- Upper half of the gearbox for twelve capping spindles, and the seat for their motors.
- Datum: middle of the row, on the plate below; X right, Y rear, Z up.
- Plate: 5 mm dowels at (−22, 22), (47.5, −20); M4 screws from below at (18.5, ±40), (47.5, ±68), (−22, ±36).
- Spindles 9 mm apart at X 0, feed screw at (−20, 0): 3 × 7 × 3 bearings at Z 9 to 12, 8.8 mm gears below.
- Gearmotors, 16 mm, on Z 16, with 6 mm pilots 2 mm high and 3 mm shafts that run on into bearings in the plate: alternately at X 8 and −8 beside the spindles, one at (−28, 0). M2 screws at Y ±6.5 from each.
- Rod bushes, 8 mm, at (0, ±61).
- Feed nut, below the plate: its M3 screws and their key pass through from above at (−20, ±11).
- Carrying shaft: 19.9 mm square, X 33, Z 0.1 to 20, so the head hangs on it by this block's roof; flares 10° a side over the rear 9 mm.
- M3 on top: board (−34, ±27), (47.5, ±50); plug (28 and 38, 69). Hood: X −40 and 52, Y ±35, Z 7. Lever bridge: front, Z 23; a cam presses on it with 115 N, to the rear.
- Push: 134 N up. 100 a year.

Fifteen running seats must line up with the plate below, so accuracy decides the process. The block is milled from 6061, with the bearing seats, the bushes' bores and the dowels' reamed holes cut from below in one clamping. The motors' pilot recesses can only be cut from above; for that the block is located by its dowel holes, which keeps the motors' shafts in line with their bearings in the plate. Two dowels then carry that accuracy into the plate.

From below, a 9 mm deep chamber takes the gears. It is 28 mm wide, against 24.8 mm over both banks' gear tips, and has a bay at the left for the feed screw's pair. A 7 mm deck remains above it. It holds the 3 mm bearings and the rod bushes, and the motors stand on it at Z 16.

The shaft needs more height. Right of X 17 the block rises to 26 mm, with a 20 × 20 mm channel under a 6 mm roof. Its right wall is 9 mm thick, its left one 6 mm above the deck. The step stands 1 mm clear of the right bank's motors. The channel's rear flares with the shaft, so a wedge fit takes out roll.

The hood's right threads stop short of the channel.

CAD program (CadQuery, mm):

```python
"""Head block."""

import math
import cadquery as cq

PITCH = {2: 0.4, 2.5: 0.45, 3: 0.5, 4: 0.7, 5: 0.8, 8: 1.25}
CLEAR = {2: 2.2, 2.5: 2.9, 3: 3.4, 4: 4.5, 5: 5.5}
CBORE = {3: 6, 4: 8, 5: 10}
PRESS = 0.02  # the bearing seats are bored half of this under size
LEAD_IN = 0.3
CHANNELS, ROW_PITCH = 12, 9  # one row of a 96-tube rack
ROW = [(k - (CHANNELS - 1) / 2) * ROW_PITCH for k in range(CHANNELS)]
HEAD_MODULE = 0.4
HEAD_TEETH = 20
GEAR_L = 9
BANK = HEAD_MODULE * HEAD_TEETH
EJECTOR_X = -20
ROD_Y = 61
SHAFTS = [(0, y) for y in ROW] + [(EJECTOR_X, 0)]
GEARMOTORS = [(BANK if k % 2 == 0 else -BANK, y) for k, y in enumerate(ROW)] + [(EJECTOR_X - BANK, 0)]
GEARMOTOR_SCREW = 6.5
BLOCK_DECK = 16
BLOCK_TOP = 26
BLOCK_LEFT = -40
BLOCK_RIGHT = 52
BLOCK_STEP = 17
BLOCK_Y = 85
PLATE_SCREWS = [(x, s * y) for x, y in ((18.5, 40), (47.5, 68), (-22, 36)) for s in (-1, 1)]
PLATE_DOWELS = [(-22, 22), (47.5, -20)]
SHAFT_X = 33
SHAFT_W = 20
SEAT_L, SEAT_ANGLE = 9, 10  # the cam wedges the head onto the shaft's flared root, which leaves it no play to roll in
BRIDGE_SCREW_Z = (-4, 23)
DSUB_FOOT = [(-5, -16), (5, -16)]
LONG_STANDOFFS, SHORT_STANDOFFS = [(-34, -27), (-34, 27)], [(47.5, -50), (47.5, 50)]
EJECTOR_NUT_SCREWS = [(EJECTOR_X, -11), (EJECTOR_X, 11)]
HOOD_SCREWS = [(-35, 7), (35, 7)]


def below(points):
    """Points of a plan, on a workplane that faces down."""
    return [(x, -y) for x, y in points]


def outline(*corners):
    """A sketch through corners; the third number rounds a corner."""
    sketch = cq.Sketch().polygon([c[:2] for c in corners + corners[:1]])
    for x, y, r in corners:
        sketch = sketch.reset().vertices(cq.selectors.NearestToPointSelector((x, y, 0))).fillet(r)
    return sketch.reset()


def tapped(m, depth):
    """Sizes of a blind thread for cboreHole, with the tapping drill three pitches deeper."""
    return round(m - PITCH[m], 2), m, depth, depth + 3 * PITCH[m]


def seat(d, depth):
    """A cutter for reamed or bored seats, with a lead-in."""
    cutter = (
        cq.Workplane("XZ")
        .polyline([(0, 0), (d / 2 + LEAD_IN, 0), (d / 2, -LEAD_IN), (d / 2, -depth), (0, -depth)])
        .close()
        .revolve(360, (0, 0, 0), (0, 1, 0))
        .val()
    )
    return lambda loc: cutter.moved(loc)


BEARINGS = {"608": (8, 22, 7, 12.5), "683": (3, 7, 3, 4.3)}  # bore, outside, width, inner ring

RODS = [(0, -ROD_Y), (0, ROD_Y)]
GEARMOTOR_SCREWS = [(x, y + s * GEARMOTOR_SCREW) for x, y in GEARMOTORS for s in (-1, 1)]
SEAT_683 = BEARINGS["683"][1] - PRESS / 2
WIDTH_683 = BEARINGS["683"][2]
RELIEF_683 = 5.8

head_plan = outline(
    (BLOCK_LEFT, -44, 4), (-22, -60, 4), (-12, -70, 4), (BLOCK_STEP, -70, 6), (BLOCK_STEP, -BLOCK_Y, 2), (BLOCK_RIGHT, -BLOCK_Y, 2),
    (BLOCK_RIGHT, BLOCK_Y, 2), (BLOCK_STEP, BLOCK_Y, 2), (BLOCK_STEP, 70, 6), (-12, 70, 4), (-22, 60, 4), (BLOCK_LEFT, 44, 4),
)
above_deck = cq.Workplane(origin=(BLOCK_LEFT - 1, -BLOCK_Y, BLOCK_DECK)).box(
    BLOCK_STEP - BLOCK_LEFT + 1, 2 * BLOCK_Y, BLOCK_TOP - BLOCK_DECK, centered=False
)

# The head shaft's channel flares toward the head's rear face.
half = SHAFT_W / 2
flare = half + SEAT_L * math.tan(math.radians(SEAT_ANGLE))
shaft_channel = (
    cq.Workplane(origin=(SHAFT_X, 0, 0))
    .polyline([(half, -BLOCK_Y), (half, BLOCK_Y - SEAT_L), (flare, BLOCK_Y),
               (-flare, BLOCK_Y), (-half, BLOCK_Y - SEAT_L), (-half, -BLOCK_Y)])
    .close()
    .extrude(SHAFT_W)
)
gear_pocket = cq.Workplane().placeSketch(
    outline((-14, -67, 8), (14, -67, 8), (14, 67, 8), (-14, 67, 8), (-14, 15, 3), (-36, 15, 6), (-36, -15, 6), (-14, -15, 3))
).extrude(GEAR_L)

deck = BLOCK_DECK - GEAR_L
body = (
    cq.Workplane()
    .placeSketch(head_plan)
    .extrude(BLOCK_TOP)
    .cut(above_deck)
    .cut(shaft_channel)
    .cut(gear_pocket)
)

# Bearing seats, in the roof of the gear pocket
pocket_roof = cq.Workplane(cq.Plane(origin=(0, 0, GEAR_L), xDir=(1, 0, 0), normal=(0, 0, -1)))
body = (
    body.copyWorkplane(pocket_roof)
    .pushPoints(below(SHAFTS)).cutEach(seat(SEAT_683, WIDTH_683), True)
    .pushPoints(below(SHAFTS)).hole(RELIEF_683, WIDTH_683 + 0.5)
)

# Deck
body = (
    body.copyWorkplane(cq.Workplane("XY", origin=(0, 0, BLOCK_DECK)))
    .pushPoints(EJECTOR_NUT_SCREWS).hole(CBORE[3], deck)
    .pushPoints(GEARMOTORS).cboreHole(4.5, 6, 2.2, deck)
    .pushPoints(GEARMOTOR_SCREWS).hole(CLEAR[2], deck)
    .pushPoints(RODS).cutEach(seat(8, deck), True)
    .pushPoints(LONG_STANDOFFS).cboreHole(*tapped(3, 7))
)

# Underside
underside = cq.Workplane(cq.Plane(origin=(0, 0, 0), xDir=(1, 0, 0), normal=(0, 0, -1)))
body = (
    body.copyWorkplane(underside)
    .pushPoints(below(PLATE_DOWELS)).cutEach(seat(5.02, 8), True)
    .pushPoints(below(PLATE_SCREWS)).cboreHole(*tapped(4, 9))
)

# Top
body = (
    body.copyWorkplane(cq.Workplane("XY", origin=(0, 0, BLOCK_TOP)))
    .pushPoints(SHORT_STANDOFFS).cboreHole(*tapped(3, 7))
    .pushPoints([(SHAFT_X + x, BLOCK_Y + y) for x, y in DSUB_FOOT]).hole(3, BLOCK_TOP - SHAFT_W)
)

# Front, left and right sides
body = (
    body.copyWorkplane(cq.Workplane("XZ", origin=(0, -BLOCK_Y, 0)))
    .pushPoints([(SHAFT_X, BRIDGE_SCREW_Z[1])]).cboreHole(*tapped(3, 6))
    .copyWorkplane(cq.Workplane("ZY", origin=(BLOCK_LEFT, 0, 0)))
    .pushPoints([(z, y) for y, z in HOOD_SCREWS]).cboreHole(*tapped(3, 6.5))
    .copyWorkplane(cq.Workplane("YZ", origin=(BLOCK_RIGHT, 0, 0)))
    .pushPoints(HOOD_SCREWS).cboreHole(*tapped(3, 5.8))  # short of the shaft's channel
)

result = body
```
